A hand-folded drone arm must click into place at both ends of its swing and stay there, and this small spring does it; 400,000 are needed a year. Measured from the arm's vertical pivot, its ends lie in two slots that are 1.2 mm wide, start 5.95 mm from the pivot, stand 18.4 apart and measure 21.4 over their far ends, with 5.2 mm of height; two ridges on the arm, with tips at 6.05 mm and flanks at 50°, pass it on every fold and come to rest 6.2° beyond it. The rotor can twist the arm with 15 mN m, and a finger should move it with about 45 mN m, dry and without grease.

A steel spring would wear the plastic ridges. Acetal springs well, slides dry and can be moulded with the tooth on it, so one piece does both jobs.

The leaf is a beam 1 mm thick, 5 high and 21.2 long, borne at both ends. Its tooth stands 0.85 proud, with 50° flanks to match the ridges and a tip radius of 0.25. A passing ridge bends it by about 0.7 mm. The strain is 6 x 1 x 0.7 / 18.4² = 1.2%, which acetal stands for short moments, and the force is about 6 N at a modulus of 2,700 MPa.

At the stop some 0.25 mm of bend remains, which keeps the arm pressed home. That bend will relax somewhat in storage, so the 45 mN m has to be tested on aged leaves.

The part in CadQuery (millimetres):

```python
"""Detent leaf, standing on z = 0; its tooth points along +x, toward the arm's pivot, whose axis stands at x = 6.15, y = 0."""

import math
import cadquery as cq

LEAF = (1, 21.2, 5)
TOOTH_H = 0.85
RAMP = 50
TIP_R = 0.25


def tan(degrees):
    return math.tan(math.radians(degrees))


def tooth(tip, high):
    """A detent tooth's outline, pointing along x."""
    blunt = TIP_R * (1 / math.cos(math.radians(RAMP)) - 1)
    half = (high + blunt) / tan(RAMP)
    x = tip - TIP_R + TIP_R * math.cos(math.radians(RAMP))
    y = TIP_R * math.sin(math.radians(RAMP))
    return (
        cq.Workplane("XY")
        .moveTo(tip - high, -half)
        .lineTo(x, -y)
        .threePointArc((tip, 0), (x, y))
        .lineTo(tip - high, half)
        .close()
    )


thick, long, high = LEAF
leaf = (
    cq.Workplane("XY")
    .center(-thick / 2, 0)
    .rect(thick + 2 * 0.02, long + 2 * 0.02)
    .extrude(high, taper=0.5)
    .union(tooth(TOOTH_H, TOOTH_H + 0.4).extrude(high, taper=0.5))
)

result = leaf
```
